A coil spring presses a wheel carriage down along an upright steel rod, 12 mm in diameter. The spring is 22 mm outside and 18 mm inside, 121 mm long when free and 87.4 mm as fitted. That is slender enough to bow sideways and rub on the rod. Design something that keeps it straight.

Measure down from the underside of the fixed bar that the spring pushes against. The carriage's washer lies at 87.44 mm at rest, rises by 14 mm and drops by 8 mm. At the top of its stroke it meets a rubber ring, 3.06 mm thick, which sits on the rod and needs a firm backing. The ring must be met after 14 mm, give or take half a millimetre. Up to 110 N then passes through your part into the bar. It runs without grease, and we use 400 a year.

One tube on the rod can do both jobs: fill the space inside the spring and prop the rubber ring against the bar. Its length follows from the stroke: 87.44 less 14 less 3.06 gives 70.38 mm.

The wall has to fit between the 12 mm rod and the 18 mm spring. With 12.7 mm inside and 15.9 mm outside, the tube slips over the rod with 0.35 mm of play all round. It leaves the spring about 1 mm, so the coils can move but not bow far.

Acetal slides on dry steel without grease and doesn't wear the coils. The section is 72 mm², so 110 N makes only 1.5 MPa. It is plain tube, sawn to length.

The part in FreeCAD (millimetres):

```python
"""Spring guide. Keeps the spring straight, and backs the rubber ring against the fixed bar.

Its lower end, on the rubber ring, lies at z = 0; its upper end meets the bar's underside.
"""

import FreeCAD as App
import Part
from FreeCAD import Vector

TROUGH_TOP = 32
WHEEL_D = 150
CARRIER_BELOW = 24
CARRIER_ABOVE = 52
GUIDE_L = 182
BUMP = 14
DROOP = 8
BAR_T = 7.94
BAR_SOCKET = 2.5
SEAT_T, SPRING_GUIDE_D, SPRING_GUIDE_BORE = 2.5, 15.9, 12.7
AXLE_Z = WHEEL_D / 2
SEAT_Z, GUIDE_Z = AXLE_Z + CARRIER_ABOVE, TROUGH_TOP + BAR_T - BAR_SOCKET
SPRING_Z, YOKE_Z = SEAT_Z + SEAT_T, GUIDE_Z + GUIDE_L - BAR_SOCKET
SPRING_L, BUFFER_L = YOKE_Z - SPRING_Z, AXLE_Z - CARRIER_BELOW - DROOP - TROUGH_TOP - BAR_T
SPRING_GUIDE_L = SPRING_L - BUMP - BUFFER_L
bore = SPRING_GUIDE_BORE
d = SPRING_GUIDE_D
length = SPRING_GUIDE_L

part = Part.makeCylinder(d / 2, length)
part = part.cut(Part.makeCylinder(bore / 2, length + 2, Vector(0, 0, -1)))

result = part
Part.show(result)
```
